Four hand-set arms of a robot's vacuum gripper need a common plate to sit on. Datum: the tool's axis.

In the middle, a block 42 mm square lies on the plate. Its 20 mm pilot passes through, and four M4 screws hold the two together at (±14, ±16.5). The arms pivot on M8 screws 60 mm out on the +x, +y, -x and -y axes. Each has a second M8 screw, 32.5 mm from its pivot, which must travel 75° either side of straight out, stop there, and clamp the arm anywhere between with a 13 mm nut below.

A neighbouring arm's cup holder can come within 48.9 mm of a pivot. Someone may lean on a cup with 100 N, up to 184 mm from the axis; the plate must not stay bent. Dusty, damp air. 600 a year.

The leaning hand decides the material. At the block's screws, 170 mm from the cup, 100 N gives 17 N·m. If only the block's 42 mm of width, less two 4.5 mm holes, carried it, 2.28 mm sheet would see 594 MPa. Soft stainless would yield; full-hard 301, at 965 MPa, does not. It also resists damp and scoring by the nuts. The plate stays flat, so it is simply laser-cut and polished.

Each pivot is the centre of a lobe of 45 mm radius, which keeps 3.9 mm from the neighbour's cup holder. An arc slot 8.5 mm wide guides the clamp screw, and its ends are the stops. Outside the slot 8.25 mm of metal remains, wide enough for the nut to bear on. Fillets of 15 mm join the lobes, where a sharp notch would raise the stress. The centre hole is 20.3 mm, which leaves 0.3 mm of play on the pilot.

The part in FreeCAD (millimetres):

```python
"""Carrier."""

import math

import FreeCAD as App
import Part
from FreeCAD import Vector

M4_CLEAR = 4.5
M8_CLEAR = 8.4
SHEET = 2.28
PIVOT_R, SLOT_R, SLOT_HALF_ANGLE, SLOT_W = 60, 32.5, 75, 8.5
LOBE_R, LOBE_BLEND = 45, 15
PILOT_D, PILOT_PLAY = 20, 0.3  # the block's pilot centres the carrier
BLOCK_SCREW_X, BLOCK_SCREW_Y = 14, 16.5
UP = Vector(0, 0, 1)


def corners(x, y, about=0):
    return [(about + x, y), (about - x, y), (about - x, -y), (about + x, -y)]


BLOCK_SCREWS = corners(BLOCK_SCREW_X, BLOCK_SCREW_Y)


def polar(r, angle):
    a = math.radians(angle)
    return Vector(r * math.cos(a), r * math.sin(a), 0)


def arc(centre, r, start, end):
    points = [centre + polar(r, a) for a in (start, (start + end) / 2, end)]
    return Part.Arc(*points).toShape()


def carrier_outline():
    # the blend touches both neighbouring lobes
    reach = LOBE_R + LOBE_BLEND
    c = (PIVOT_R + math.sqrt(2 * reach**2 - PIVOT_R**2)) / 2
    touch = math.degrees(math.atan2(c, c - PIVOT_R))
    lobe = arc(Vector(PIVOT_R, 0, 0), LOBE_R, -touch, touch)
    blend = arc(Vector(c, c, 0), LOBE_BLEND, touch + 180, 270 - touch)
    edges = []
    for i in range(4):
        edges += [e.rotated(Vector(), UP, 90 * i) for e in (lobe, blend)]
    return Part.Face(Part.Wire(edges))


def slot_outline():
    pivot = Vector(PIVOT_R, 0, 0)
    a, w = SLOT_HALF_ANGLE, SLOT_W / 2
    return Part.Face(Part.Wire([
        arc(pivot, SLOT_R + w, -a, a),
        arc(pivot + polar(SLOT_R, a), w, a, a + 180),
        arc(pivot, SLOT_R - w, a, -a),
        arc(pivot + polar(SLOT_R, -a), w, 180 - a, 360 - a),
    ]))


carrier = carrier_outline().extrude(UP * SHEET)

slot = slot_outline().extrude(UP * SHEET)
cuts = []
for i in range(4):
    cuts.append(slot.rotated(Vector(), UP, 90 * i))
    cuts.append(Part.makeCylinder(M8_CLEAR / 2, SHEET, polar(PIVOT_R, 90 * i)))
cuts.append(Part.makeCylinder((PILOT_D + PILOT_PLAY) / 2, SHEET))
for x, y in BLOCK_SCREWS:
    cuts.append(Part.makeCylinder(M4_CLEAR / 2, SHEET, Vector(x, y, 0)))

result = carrier.cut(cuts)
Part.show(result)
```
